Beside the battery of a driverless carrier, six boxed electrical units need a common mount: two contactors (56 × 56 mm), a fuse (76 × 32), a buffer battery (80 × 44), a 200 W converter (150 × 90) and a brake chopper (150 × 60) that turns up to 2.4 kJ into heat in one stop. Each has two ears for M4 screws, 8 mm beyond its ends, and is fitted from above. Positions are x out from the vehicle's centreline and y back from its drive axle. Five posts with M6 threads end at one height, at (220, 410), (415, 410), (415, 634), (220, 634) and (385, 157). The battery's strap reaches x = 198, and fittings in the side wall come in to x = 438. Behind y = 143 a suspension arm swings up to about 7 mm below the posts' tops, with its rubber buffer squeezed; ahead of that its neck climbs, and from y = 138 forward it rises above them. A frame post, 20 mm square, stands at (265, 370) and reaches well above the five posts. 150 a year.

The suspension arm leaves little room below, so the mount is a flat plate with nothing hanging under it: 6 mm 6061 aluminium, laser-cut. That thickness gives the M4 screws eight turns of thread, so no nuts are needed underneath.

Aluminium also soaks up the chopper's heat. The plate weighs about 1.4 kg, and 2.4 kJ warms it by some 2 K.

The main field runs from x = 205 to 428 and y = 395 to 648, between the battery's strap and the fittings in the wall. It holds five of the units. A wing, 120 mm wide, reaches forward to the fifth post at y = 157 and takes the converter, which would not fit beside the others.

Five 6.6 mm holes match the posts and twelve M4 threads the units' ears. The outline's corners have 10 mm radii, so cables don't chafe on them.

The part in OpenSCAD (millimetres):

```openscad
// Charging shelf.

$fn = 96;

CLEARANCE = 6.6;  // M6
PANEL_T = 6;
SHELF_X = [205, 428];
SHELF_BACK = 648;
WING_X = [290, 410];
WING_Y = [145, 395];  // the wing reaches forward over the suspension arm
SHELF_POSTS = [[220, 410], [415, 410], [415, 634], [220, 634], [385, 157]];
EAR_OUT = 8;
CORNER_R = 10;
TAP_D = 4;
eps = 0.1;

// Each unit's length, and its spot: x, y, turn
UNIT_SPOTS = [
    [56, [326, 470, 90]],   // contactor for the bars
    [56, [326, 580, 90]],   // contactor for the hand socket
    [76, [240, 470, 90]],   // fuse holder, bars
    [80, [255, 585, 90]],   // brake battery
    [150, [350, 275, 90]],  // converter
    [150, [388, 522, 90]],  // brake resistor
];

// Holes down through the panel.
module holes(spots, d) {
    for (p = spots)
        translate([p[0], p[1], -eps])
            cylinder(d = d, h = PANEL_T + 2 * eps);
}

// The two holes in a unit's ears.
module ear_holes(length, spot) {
    reach = length / 2 + EAR_OUT;
    translate([spot[0], spot[1], 0])
        rotate([0, 0, spot[2]])
            holes([[-reach, 0], [reach, 0]], TAP_D);
}

// A polygon with all its corners rounded.
module outline(points, radius) {
    offset(r = -radius) offset(delta = radius)
        offset(r = radius) offset(delta = -radius)
            polygon(points);
}

inner = SHELF_X[0];
outer = SHELF_X[1];
wing_in = WING_X[0];
wing_out = WING_X[1];
tip = WING_Y[0];
root = WING_Y[1];
corners = [
    [inner, root], [wing_in, root], [wing_in, tip], [wing_out, tip],
    [wing_out, root - 25], [outer, root], [outer, SHELF_BACK], [inner, SHELF_BACK],
];

difference() {
    linear_extrude(height = PANEL_T)
        outline(corners, CORNER_R);
    holes(SHELF_POSTS, CLEARANCE);
    for (unit = UNIT_SPOTS)
        ear_holes(unit[0], unit[1]);
}
```
